Please design the rib that closes each end of a survey drone's centre wing, where a boom and the outer wing plug on. Datum: leading edge on the chord line, x aft, z up.

The wing section has a chord of 345 mm, is 11.7% thick, and has skins of 0.75 mm above and 1 mm below. Its camber is 3.4%, highest at 42% of the chord, and its trailing edge is 2 mm thick. The rib holds the mouths of two carbon tubes: 30 mm at (92, 10.4) and 13 mm at (212, 10.4). It also holds a connector of 52 x 18 mm at (156, 12), and two metal tongues of 14 x 2 mm at (64, 14.8) and (242, 9.3) that stick out through it. The boom's foam gasket presses on the outer face round the connector.

Bending passes through the tubes. The tongues only stop boom and panel sliding off; allow 100 N each. We need 120 a year.

Two tubes, a connector and two tongues have to line up with the boom, so all their openings belong in one flat piece cut in one go. I laser-cut it from 6 mm plywood, which bonds well and gives the gasket a flat face.

Every opening has 0.12 mm of glue room all round. The tongue slots end in pockets 4.5 mm across. These take up the glue. Along the slot's two long faces, about 150 mm2, 100 N is only 0.7 MPa.

The upper edge follows the skin. The lower edge stands 0.13 mm further back, except at two short pads near the nose that stand closest to the skin and set its height; glue fills the rest. The rib stops at x = 319, where the section becomes too thin to be useful. There are no lightening holes, as the connector's window already takes the middle. The narrowest web, between the large tube and a glue pocket, is 2.6 mm.

CAD program (CadQuery, mm):

```python
"""Centre end rib. It lies flat: x aft, y up (the brief's z), with z = 0 in the middle of its thickness."""

import cadquery as cq

BOND = 0.12
LINING = 0.18
FRAME = 6
WING_FOIL = (0.117, 0.034, 1.0)  # thickness, camber, half the blunt trailing edge
ROOT_CHORD = 345
WING_SKIN = (0.75, 1.0)  # upper, lower; the foam core keeps them from buckling as they bend with the tubes
SLACK, PAD, NOSE_PAD, BELLY_PAD = 0.13, 0.03, (0.006, 0.046), (0.105, 0.18)  # ribs bear on pads, at these shares of the chord; glue fills the rest
MAIN_SPAR, REAR_SPAR = (92, 10.4), (212, 10.4)  # x, z
MAIN_D, REAR_D = 30, 13  # carbon tubes
CABLE_WAY = (156, 12)
LOCK_X = (64, 242)
TONGUE_W = 14
TONGUE_T = 2
LOCK_SHOULDER = (9, 8)


def foil_z(share, chord, side, foil):
    """Height of a four-digit aerofoil's upper (1) or lower (-1) face over its chord line."""
    thick, camber, tail, crest = *foil, 0.42
    mean = camber * (1 - ((share - crest) / (crest if share < crest else 1 - crest)) ** 2)
    half = 5 * thick * (0.2969 * share ** 0.5 - 0.126 * share - 0.3516 * share ** 2 + 0.2843 * share ** 3 - 0.1036 * share ** 4)
    return chord * (mean + side * half) + side * tail * share


def foil_points(chord, side, foil, inset, upto, pads=()):
    """(x, z) of one face from the leading edge to the share upto of the chord."""
    spot = lambda t: complex(chord * t * t, foil_z(t * t, chord, side, foil))
    depth = lambda t: inset + (0 if not pads else -PAD if any(a < t * t < b for a, b in pads) else SLACK)
    points = [(depth(0), 0)]
    for k in range(1, 21):
        t = upto ** 0.5 * k / 20
        step = spot(t) - spot(t - 1e-5)
        p = spot(t) - step / abs(step) * 1j * side * depth(t)
        points.append((p.real, p.imag))
    return points


PLUG = (52, 18)
LOCK_Z = [foil_z(x / ROOT_CHORD, ROOT_CHORD, 1, WING_FOIL) - 1.5 for x in LOCK_X]  # under the ring screws' heads, in the wing's frame
INSERT_Z = [z - LOCK_SHOULDER[1] - 2 * TONGUE_T for z in LOCK_Z]
TONGUES = [(x, z + 0.5 * TONGUE_T) for x, z in zip(LOCK_X, INSERT_Z)]


def rib_blank():
    """The face inside the skins, lying flat; it ends where it gets too thin."""
    upto = 1 - 26 / ROOT_CHORD
    upper_inset, lower_inset = (wall + LINING for wall in WING_SKIN)
    upper = foil_points(ROOT_CHORD, 1, WING_FOIL, upper_inset, upto)
    lower = foil_points(ROOT_CHORD, -1, WING_FOIL, lower_inset, upto, (NOSE_PAD, BELLY_PAD))
    upper[0] = lower[0]
    steps = list(range(len(upper)))
    return (
        cq.Workplane("XY")
        .spline(upper, parameters=steps)
        .lineTo(*lower[-1])
        .spline(lower[::-1], parameters=steps)
        .close()
    )


def make_joint_rib():
    """The thick rib on each side of a boom, with slots for the lock tongues and a seat for the plug."""
    rib = rib_blank().extrude(FRAME / 2, both=True)

    # bonding holes for the tubes
    for centre, d in ((MAIN_SPAR, MAIN_D), (REAR_SPAR, REAR_D)):
        rib = rib.cut(cq.Workplane("XY").center(*centre).circle(d / 2 + BOND).extrude(FRAME, both=True))

    slots = (
        cq.Workplane("XY")
        .pushPoints(TONGUES)
        .rect(TONGUE_W + 2 * BOND, TONGUE_T + 2 * BOND)
        .extrude(FRAME, both=True)
    )
    # pockets for the glue
    pockets = (
        cq.Workplane("XY")
        .pushPoints([(x + side * (TONGUE_W + 3) / 2, z) for x, z in TONGUES for side in (-1, 1)])
        .circle(2.25)
        .extrude(FRAME, both=True)
    )
    seat = (
        cq.Workplane("XY")
        .center(*CABLE_WAY)
        .rect(*(size + 2 * BOND for size in PLUG))
        .extrude(FRAME, both=True)
    )
    return rib.cut(slots).cut(pockets).cut(seat)


result = make_joint_rib()
```
